- Turning output of a robot wrist reducer; it carries the tool. Datum: the tool face, z = 0, with +z into the unit.
- Tool: ISO 9409-1-80-6-M8, with 50 H7 inner pilot and 8 H7 dowel; no outer pilot wanted.
- Gear space starts at z = 32.8. Six hollow pins, 11.025 mm, on a 68.5 mm circle, stand on z = 25 and are placed by this part within 0.0015 mm of the centres of their holes in two discs above (a zone 0.003 mm wide). M6 screws through them end at z = 12.5 and pull 14 kN each.
- 27 balls of 8 mm on a 95 mm circle at z = 25.8 push inward and towards the tool at 40°.
- Shaft seal 95 x 110 x 12, z = 6 to 18, changed from the tool side.
- Bearing 47 x 12, z = 19.3 to 31.3, held by shim and circlip from below; 47 x 7 cap under it.
- 735 N m; 50 kg; 216 N m tilting.
- 3,000 a year.

One piece has to be race, seal land, pin holder and tool face. A 16MnCr5 forging suits that: case hardened at the race, land and pin seats, tough in the core for the threads.

- The ball race is ground on the flange itself. Only 3.7 mm lies between its bottom and the pin seats, too little for a separate ring.
- The pin seats are 7.8 mm deep and ground in line with the discs' holes, with the discs clamped on the flange, so an error of place is common to both.
- Below each seat a plain 4.5 mm neck keeps the M6 thread out of the hardened case. The screw engages 8 mm of thread.
- The seal land is 95 mm with a 15° lead-in. Nothing in front of it is larger, so the seal slides off.
- The 47 mm bore runs from the pilot to the gear face, with one circlip groove: the bearing goes in from the gear side, shim, circlip and cap from the tool side.
- The M8 threads are 12 mm deep and sit 15° from the pins, 4 mm clear of the M6 threads.

CAD program (CadQuery, mm):

```python
"""Output flange."""

from math import cos, radians, sin, sqrt, tan
import cadquery as cq

EDGE = 0.5                  # usual chamfer
SMALL_EDGE = 0.3
ROOT = 0.5                  # radius in a turned corner
DRILL_POINT = 140
M6 = (6, 1)
M8 = (8, 1.25)
M6_CLEAR = 6.6
DISC_T = 10
SPACER_T = 2
END_PLAY = 0.2              # of discs and spacer together
GEAR_W = 2 * DISC_T + SPACER_T + END_PLAY
GEAR_TOP = 55
GEAR_BOTTOM, GEAR_MID = GEAR_TOP - GEAR_W, GEAR_TOP - GEAR_W / 2
SEAL_BORE = 95
LEAD_ANGLE = 15             # lead-in for the lip seal
BALL_D, BALL_CIRCLE, BALL_Z = 8, 95, 7          # BALL_Z: from the gear space
RACE_R, CONTACT_ANGLE = 4.15, 40
RACE_DR = (RACE_R - BALL_D / 2) * cos(radians(CONTACT_ANGLE))
RACE_DZ = (RACE_R - BALL_D / 2) * sin(radians(CONTACT_ANGLE))
CARRIER_D = 93
CARRIER_PINS, CARRIER_CIRCLE = 6, 68.5
PIN_D, PIN_L = 11, 36       # the length as clamped
PLATE_SEAT = 6              # depth of a pin in the plate
FLANGE_SEAT = PIN_L - GEAR_W - PLATE_SEAT
SCREW_NECK, SCREW_THREAD, SCREW_DRILL = 4.5, 10, 12     # under the pin's seat; the neck keeps the thread out of its case
TOOL_PILOT, TOOL_PILOT_L = 50, 6
TOOL_HOLES, TOOL_CIRCLE, TOOL_ANGLE = 6, 80, 15
TOOL_THREAD, TOOL_DRILL = 12, 15
DOWEL_D, DOWEL_L, DOWEL_ANGLE = 8, 10, 45
SEAL_LAND = 17.5
BEARING_D = 47
BEARING_W = 12
SEAT_D = BEARING_D - 0.01                       # tolerance M6: tight, as the load goes round with the eccentrics
CLIP_T, CLIP_GROOVE_D, CLIP_GROOVE_W = 1.75, 49.5, 1.85
SHIM_T = 0.3
WASHER_T = 1.5
BEARING_Z = GEAR_W / 2 + WASHER_T               # from the middle of the gear space
LOWER_CLIP_Z = GEAR_MID - BEARING_Z - BEARING_W - SHIM_T - CLIP_T


def polar(r, angle):
    return r * cos(radians(angle)), r * sin(radians(angle))


def lead(step):
    """The length of a lead-in cone that rises by step."""
    return step / tan(radians(LEAD_ANGLE))


def point_length(d, angle=DRILL_POINT):
    return d / 2 / tan(radians(angle / 2))


def blind_hole(d, depth, drill_d, drill_depth, sink):
    """A countersunk hole that is tapped or reamed to depth and drilled further, as a tool to subtract."""
    return (
        cq.Workplane("XZ")
        .polyline([(0, 0), (0, -drill_depth - point_length(drill_d)), (drill_d / 2, -drill_depth), (drill_d / 2, -depth),
                   (d / 2, -depth), (d / 2, (d - sink) / 2), (sink / 2, 0)])
        .close()
        .revolve(360, (0, 0), (0, 1))
    )


def pin_seat(depth):
    """The flat-bottomed seat of a carrier pin, as a tool to subtract."""
    r = PIN_D / 2
    return (
        cq.Workplane("XZ")
        .moveTo(0, 0)
        .lineTo(0, -depth)
        .lineTo(r - ROOT, -depth)
        .radiusArc((r, -depth + ROOT), -ROOT)
        .lineTo(r, -SMALL_EDGE)
        .lineTo(r + SMALL_EDGE, 0)
        .close()
        .revolve(360, (0, 0), (0, 1))
    )


def tapped_hole(thread, depth, drill_depth, sink):
    d, pitch = thread
    return blind_hole(d, depth, round(d - pitch, 1), drill_depth, sink)


def around(tool, circle, count, z=0, angle=0):
    """Copies of a tool on a circle at height z."""
    return (
        cq.Workplane("XY", origin=(0, 0, z))
        .polarArray(circle / 2, angle, 360, count)
        .eachpoint(lambda loc: tool.val().moved(loc), True)
    )


SCREW_FLOOR = GEAR_BOTTOM - FLANGE_SEAT
STEP = (SEAL_BORE - CARRIER_D) / 2

# the race, from its shoulder to its bottom
race_r, race_z = BALL_CIRCLE / 2 + RACE_DR, GEAR_BOTTOM - BALL_Z + RACE_DZ
race_rise = sqrt(RACE_R ** 2 - (race_r - CARRIER_D / 2) ** 2)
face_r = race_r - RACE_R

flange = (
    cq.Workplane("XZ")
    .moveTo(CARRIER_D / 2, 0)
    .lineTo(SEAL_BORE / 2, lead(STEP))
    .lineTo(SEAL_BORE / 2, SEAL_LAND)
    .lineTo(CARRIER_D / 2, SEAL_LAND + STEP)
    .lineTo(CARRIER_D / 2, race_z - race_rise)
    .radiusArc((face_r, race_z), RACE_R)
    .lineTo(face_r, GEAR_BOTTOM - EDGE)
    .lineTo(face_r - EDGE, GEAR_BOTTOM)
    .lineTo(SEAT_D / 2 + EDGE, GEAR_BOTTOM)
    .lineTo(SEAT_D / 2, GEAR_BOTTOM - EDGE)
    .lineTo(SEAT_D / 2, TOOL_PILOT_L + EDGE)
    .lineTo(SEAT_D / 2 + EDGE, TOOL_PILOT_L)
    .lineTo(TOOL_PILOT / 2 - ROOT, TOOL_PILOT_L)
    .radiusArc((TOOL_PILOT / 2, TOOL_PILOT_L - ROOT), ROOT)
    .lineTo(TOOL_PILOT / 2, EDGE)
    .lineTo(TOOL_PILOT / 2 + EDGE, 0)
    .close()
    .revolve(360, (0, 0), (0, 1))
)

# groove for the clip
flange = flange.cut(
    cq.Workplane("XY", origin=(0, 0, LOWER_CLIP_Z)).circle(CLIP_GROOVE_D / 2).extrude(CLIP_GROOVE_W)
)

# carrier pins and their screws
neck = cq.Workplane("XY").circle(M6_CLEAR / 2).extrude(-SCREW_NECK)
screw_hole = tapped_hole(M6, SCREW_THREAD, SCREW_DRILL, M6_CLEAR)
flange = (
    flange
    .cut(around(pin_seat(FLANGE_SEAT), CARRIER_CIRCLE, CARRIER_PINS, GEAR_BOTTOM))
    .cut(around(neck, CARRIER_CIRCLE, CARRIER_PINS, SCREW_FLOOR))
    .cut(around(screw_hole, CARRIER_CIRCLE, CARRIER_PINS, SCREW_FLOOR - SCREW_NECK))
)

# tool holes and dowel, from below
tool_hole = tapped_hole(M8, TOOL_THREAD, TOOL_DRILL, M8[0] + 2 * EDGE).rotate((0, 0, 0), (1, 0, 0), 180)
dowel_hole = (
    blind_hole(DOWEL_D, DOWEL_L, DOWEL_D - 0.2, DOWEL_L + 1, DOWEL_D + 2 * EDGE)
    .rotate((0, 0, 0), (1, 0, 0), 180)
    .translate((*polar(TOOL_CIRCLE / 2, DOWEL_ANGLE), 0))
)
flange = flange.cut(around(tool_hole, TOOL_CIRCLE, TOOL_HOLES, angle=TOOL_ANGLE)).cut(dowel_hole)

result = flange
```
